At each floor corner of a motion platform the cables of two legs end in panel sockets, and the control cabinet's cables plug in from the other side. This part holds the sockets.
- Floor plate: its edge is 144 mm wide here. M5 threads lie 20 mm in from the edge, 38 mm to each side of the middle.
- Two motor sockets: M20 thread, 24 mm hexagon, body 21 mm across and 45 mm long.
- Two sensor sockets, and at one corner a third: M12 thread, 15 mm hexagon, body 14 mm across.
- The sockets' bodies and cables lie over the floor plate; the plugs come from beyond its edge.
- Pushing in a plug takes about 100 N.
- It must be bonded to the floor plate.
- Indoors. 120 a year, one pattern for all corners.

A plain angle does it: 3 mm S235, laser-cut and bent once, with a 30 mm foot and a 42 mm face, as wide as the plate's edge. A plug pushed in with 100 N, 25 mm up, bends it with 2.5 N m. Over 144 mm of width that is about 12 MPa.

All the sockets stand in one row 25 mm up. There the corner of a 24 mm hexagon is 8 mm above the foot. The motor sockets sit outside at ±54 mm and the sensor sockets at ±23 mm and in the middle. Holes are 0.3 mm over the threads. Every bracket has the middle hole, and at two corners it stays empty. That is cheaper than a second pattern.

Steel also suits the bonding. The holes are masked when the bracket is powder coated, and serrated washers under the foot's screws bite through the coat.

CAD program (OpenSCAD, mm):

```openscad
// Socket bracket. An angle whose foot points along x, from the floor plate's edge in over the plate.

$fn = 96;

CLEAR_M5 = 5.5;
PLATE_CORNER_R = 3;
PANEL_W = 144;
PANEL_H = 42;
PANEL_FOOT = 30;
PANEL_T = 3;
PANEL_BEND_R = 3;
PANEL_SCREW = [20, 38];
SOCKET_Z = 25;
MOTOR_SOCKET_T = 54;
SENSOR_SOCKET_T = 23;
SOCKET_PLAY = 0.3;
MOTOR_SOCKET_D = 20;   // M17 hybrid
SENSOR_SOCKET_D = 12;  // M12
eps = 0.01;

// [thread diameter, place along the panel]
SOCKET_HOLES = [
    for (side = [-1, 1]) [MOTOR_SOCKET_D, side * MOTOR_SOCKET_T],
    for (side = [-1, 0, 1]) [SENSOR_SOCKET_D, side * SENSOR_SOCKET_T]
];

// Rectangle from the origin, rounded at the origin only
module bend_corner(r) {
    hull() {
        translate([r, r]) circle(r);
        translate([r, 0]) square([PANEL_FOOT - r, PANEL_H]);
        translate([0, r]) square([PANEL_FOOT, PANEL_H - r]);
    }
}

module side_profile() {
    difference() {
        bend_corner(PANEL_BEND_R + PANEL_T);
        translate([PANEL_T, PANEL_T]) bend_corner(PANEL_BEND_R);
    }
}

// Outline of one leg, with its two free corners rounded
module leg_outline(length) {
    hull() {
        translate([-eps, -PANEL_W / 2]) square([eps, PANEL_W]);
        for (side = [-1, 1])
            translate([length - PLATE_CORNER_R, side * (PANEL_W / 2 - PLATE_CORNER_R)])
                circle(PLATE_CORNER_R);
    }
}

module angle() {
    intersection() {
        rotate([90, 0, 0])
            linear_extrude(PANEL_W + 2 * eps, center = true) side_profile();
        // foot
        translate([0, 0, -eps])
            linear_extrude(PANEL_H + 2 * eps) leg_outline(PANEL_FOOT);
        // upright panel
        translate([PANEL_FOOT + eps, 0, 0]) rotate([0, -90, 0])
            linear_extrude(PANEL_FOOT + 2 * eps) leg_outline(PANEL_H);
    }
}

difference() {
    angle();
    for (side = [-1, 1])
        translate([PANEL_SCREW[0], side * PANEL_SCREW[1], -eps])
            cylinder(d = CLEAR_M5, h = PANEL_T + 2 * eps);
    for (socket = SOCKET_HOLES)
        translate([-eps, socket[1], SOCKET_Z]) rotate([0, 90, 0])
            cylinder(d = socket[0] + SOCKET_PLAY, h = PANEL_T + 2 * eps);
}
```
